This part joins an air cylinder to the two rods that pull a hot sealing shoe down on carrier tape. The machine has two shoes and we build 200 machines a year, which makes 400 parts.

The rods are 4.96 mm in diameter and stand 30 mm apart, each with an M3 thread in its lower end. The cylinder's joint is a 15 mm round with an M4 thread. It stands midway between the rods, but 9.5 mm outward of the line through them. All three end in one plane, which is the datum. The rods run in close bushes above and must not be forced sideways.

The cylinder has a 16 mm bore and pushes down with at most 201 mm² x 0.6 MPa = 121 N. The stroke is 6 mm. At the bottom of it the cabinet's deck lies 7 mm below the datum, and nothing may touch it.

Height decides this part: with the shoe down there are 7 mm between the rod ends and the deck. A flat plate 4 mm thick with countersunk screws leaves 3 mm. An M4 cap head, 4 mm high, would hit the deck.

The plate is milled from brass, which cuts easily and needs no coating indoors. It is 39 mm wide across the rods and 23.5 mm deep, and tapers to 26 mm at the outer end, where only the joint has to be covered.

As a beam between the rods it sees 121 N x 30 mm / 4 = 0.91 N m. Through the M4 countersink about 14.5 mm of width is left, so the stress is 910 / (14.5 x 4² / 6) = 24 MPa. The joint's 9.5 mm offset adds 1.15 N m across the plate at the rods, or 1150 / (25.6 x 4² / 6) = 17 MPa. Both are low for brass.

Countersunk heads draw the rods to their seats, so these must lie 30 mm apart as truly as the bushes do, or the rods would be forced sideways.

CAD program (FreeCAD, mm):

```python
"""Yoke."""

import math
import FreeCAD as App
import Part
from FreeCAD import Vector

CLEAR = {3: 3.4, 4: 4.5, 5: 5.5, 6: 6.6, 8: 9}
RODS = [(-15, 28.5), (15, 28.5)]
CYLINDER_Y = 38


def outline(*corners, z=0):
    """A face through corners (x, y, radius)."""
    spots = [Vector(x, y, z) for x, y, r in corners]
    arcs = []
    for k, (spot, corner) in enumerate(zip(spots, corners)):
        a = (spots[k - 1] - spot).normalize()
        b = (spots[(k + 1) % len(spots)] - spot).normalize()
        half, r = a.getAngle(b) / 2, corner[2]
        middle = spot + (a + b).normalize() * (r / math.sin(half) - r)
        arcs.append((spot + a * (r / math.tan(half)), middle, spot + b * (r / math.tan(half))))
    edges = []
    for k, arc in enumerate(arcs):
        edges.append(Part.LineSegment(arcs[k - 1][2], arc[0]).toShape())
        edges.append(Part.Arc(*arc).toShape())
    return Part.Face(Part.Wire(edges))


def drill(body, spots, z, d, depth):
    """Holes going up from z."""
    return body.cut([Part.makeCylinder(d / 2, depth, Vector(x, y, z)) for x, y in spots])


def countersink(body, spots, z, m, depth):
    """For ISO 10642 heads."""
    body = drill(body, spots, z, CLEAR[m], depth)
    return body.cut([Part.makeCone(1.12 * m, m / 2, 0.62 * m, Vector(x, y, z)) for x, y in spots])


yoke = outline(
    (-19.5, 23.5, 2), (19.5, 23.5, 2), (19.5, 34, 2), (13, 47, 3), (-13, 47, 3), (-19.5, 34, 2), z=-4
).extrude(Vector(0, 0, 4))
yoke = countersink(yoke, RODS, -4, 3, 4)
yoke = countersink(yoke, [(0, CYLINDER_Y)], -4, 4, 4)

result = yoke
Part.show(result)
```
